On a robotic mower's right flank, two charging contacts brush past sprung blades on the dock. This part carries the contacts.

Datum: the screw boss (3.3 mm pilot, for a 3.9 mm screw) in the middle of a flat, upright housing face. Locating holes of 4.2 mm lie at the same height, 49 mm toward the tail and 31 mm toward the nose. The contacts are U-shaped bronze strips, 0.6 mm thick and 19 wide, with legs 18 long and 4.4 apart. The backs of the Us face outward, 33 mm from the housing, with their middles 35.5 mm toward the tail and 44.5 toward the nose. Wires are soldered to their legs inside. They leave along an open groove in the housing's face, 6.2 mm above the screw, and down an open slot 46 mm toward the nose, to a plug below. Stay within 36 mm of the housing, or the part will catch on hedges.

They carry 1.5 A at up to 21 V. The blades rub with up to 3 N. Rain, sun and hose water reach it. It should be easy to replace. 150,000 a year.

The contacts must stand 33 mm out, yet the part should come off with one screw. So I make both carriers as one moulding: two hollow noses joined by a strip 3 mm thick, with the screw hole in the middle. A peg in each nose enters a locating hole and keeps the part from turning.

Each nose steps down from 38 x 23 to 33 x 16 mm, with 2.2 mm walls. On its end stands a tongue 4.4 mm thick. The strip slips over it, so the plastic backs the metal where the dock's blade rubs; glue keeps the strip on, as its legs are loose in their slots. The legs pass through slots 0.7 mm wide into the hollow nose, where there is room to solder the wires. Beside each strip a small rib stands 1 mm proud; it is the outermost point, at 34 mm.

ASA insulates and keeps its strength and colour in sunlight. It is injection moulded: hollows, slots and tongues all lie along one direction, so the mould needs no slides.

The part in build123d (millimetres):

```python
"""Contact holder.

The origin is the mower's: on the ground under the middle of the rear axle, with the nose toward -y and z up.
The housing's screw boss lies at (-168, -232, 130), and the part stands out from there toward -x.
"""

import math
from build123d import *

def tan(degrees):
    return math.tan(math.radians(degrees))


THIN = 2.5
DRAFT = 1
RIB_DRAFT = 0.6
CASE_HOLE = 4.4
SIDE, FRONT = Plane.YZ, Plane.XZ  # sketch planes: (y, z) along +x, and (x, z) along -y
CONTACT_FACE_X, CONTACT_TIP_X = -168, -201
CONTACT_NOSES, CONTACT_Z = (-192, -272), 130
HOLDER_SCREW = (-232, CONTACT_Z)
STRIP_T = 0.6
STRIP_W = 19
TONGUE_T = 4.4


def rect(x0, x1, y0, y1, r=0):
    return [(x0, y0, r), (x1, y0, r), (x1, y1, r), (x0, y1, r)]


def around(centre, w, h, r=0):
    return rect(centre[0] - w / 2, centre[0] + w / 2, centre[1] - h / 2, centre[1] + h / 2, r)


def sketch(corners, z=0.0, grow=0.0, on=Plane.XY):
    """The face inside an outline, grown all round, at height z over a plane."""
    points = [Vector(p[0], p[1], z) for p in corners]
    count, runs = len(points), []
    hand = math.copysign(1, sum(points[k - 1].cross(points[k]).Z for k in range(count)))
    for k, point in enumerate(points):
        into, out = (point - points[k - 1]).normalized(), (points[(k + 1) % count] - point).normalized()
        turn = math.atan2(into.cross(out).Z, into.dot(out))
        outward = Vector(into.Y + out.Y, -into.X - out.X).normalized() * hand
        point = point + outward * (grow / math.cos(turn / 2))
        if len(corners[k]) > 2 and corners[k][2]:
            bulge = math.copysign(1, turn * hand)
            r = max(corners[k][2] + grow * bulge, 0.3)
            reach = r * abs(math.tan(turn / 2))
            runs.append((point - into * reach, point - outward * (bulge * r * (1 / math.cos(turn / 2) - 1)), point + out * reach))
        else:
            runs.append((point,))
    edges = []
    for k, run in enumerate(runs):
        if len(run) > 1:
            edges.append(Edge.make_three_point_arc(*run))
        edges.append(Edge.make_line(run[-1], runs[(k + 1) % count][0]))
    return on * Face(Wire(edges))


def ruled(*faces):
    return Solid.make_loft([face.outer_wire() for face in faces], ruled=True)


def drafted(corners, z0, z1, draft=DRAFT, grow=0.0, on=Plane.XY):
    """The two sketches of a drafted wall: true to the outline at z0, narrower toward z1."""
    return [sketch(corners, z0, grow, on), sketch(corners, z1, grow - abs(z1 - z0) * tan(draft), on)]


def prism(corners, z0, z1, draft=DRAFT, grow=0.0, r=0, on=Plane.XY):
    """A drafted block; r rounds the rim of its z1 end."""
    if draft:
        solid = ruled(*drafted(corners, z0, z1, draft, grow))
    else:
        solid = Solid.extrude(sketch(corners, z0, grow), (0, 0, z1 - z0))
    if r:
        solid = solid.fillet(r, solid.edges().group_by(Axis.Z)[-1 if z1 > z0 else 0])
    return on * solid


def half_section(corners):
    """The (radius, z) sketch of a round body."""
    return sketch(corners, on=FRONT)


def turned(corners, angle=360):
    return Solid.revolve(half_section(corners), angle, Axis.Z)


def peg(at, d, z0, z1, draft=RIB_DRAFT, on=Plane.XY, root=0):
    """A round pin of diameter d at z0, narrower toward z1; root is the radius with which it stands on a face at z0."""
    sunk, flare = z0 - math.copysign(0.5, z1 - z0), d / 2 + root + 0.2
    foot = [(0, sunk), (flare, sunk), (flare, z0)] if root else [(0, z0)]
    return on * (Pos(at[0], at[1]) * turned([*foot, (d / 2, z0, root), (d / 2 - abs(z1 - z0) * tan(draft), z1), (0, z1)]))


def cut(solids):
    add(solids, mode=Mode.SUBTRACT)


def pad(*args, **sizes):
    add(prism(*args, **sizes))


def bosses(places, *args, **sizes):
    add([peg(at, *args, **sizes) for at in places])


def holes(places, d, z0, z1, on=Plane.XY):
    cut([peg(at, d, z0, z1, 0, on) for at in places])


def holder_pins():
    return [(y + 9, CONTACT_Z) for y in CONTACT_NOSES]


def holder_body(wall):
    """The two noses' outsides (wall 0), or the rooms that lie so far inside them."""
    steps = ((38, 23, 6, -183), (33, 16, 4.5, -192))
    return [prism(around((y, CONTACT_Z), w, h, r), CONTACT_FACE_X + 0.01 * wall, x + wall, 2, -wall, 0 if wall else 1.5, SIDE) for y in CONTACT_NOSES for w, h, r, x in steps]


with BuildPart() as holder:
    pad(rect(*sorted(CONTACT_NOSES), CONTACT_Z - 9, CONTACT_Z + 9), CONTACT_FACE_X, CONTACT_FACE_X - 3, 0, on=SIDE)
    add(holder_body(0))
    cut(holder_body(2.2))
    add([prism(around((y, CONTACT_Z), 29, TONGUE_T), -192, CONTACT_TIP_X + STRIP_T, RIB_DRAFT, r=1.3, on=SIDE) for y in CONTACT_NOSES])
    add([prism(around((y + 11, CONTACT_Z), 4.4, 12, 1.5), -191, CONTACT_TIP_X - 1, 3, r=1, on=SIDE) for y in CONTACT_NOSES])
    bosses(holder_pins(), 4.4, -190.5, CONTACT_FACE_X + THIN, on=SIDE)
    holes([HOLDER_SCREW], CASE_HOLE, CONTACT_FACE_X + 1, CONTACT_FACE_X - 4, SIDE)
    cut([prism(around((y - 4.5, CONTACT_Z + s * (TONGUE_T + STRIP_T + 0.1) / 2), STRIP_W + 0.2, STRIP_T + 0.1), -193, -180, 0, on=SIDE) for y in CONTACT_NOSES for s in (1, -1)])

result = holder.part
```
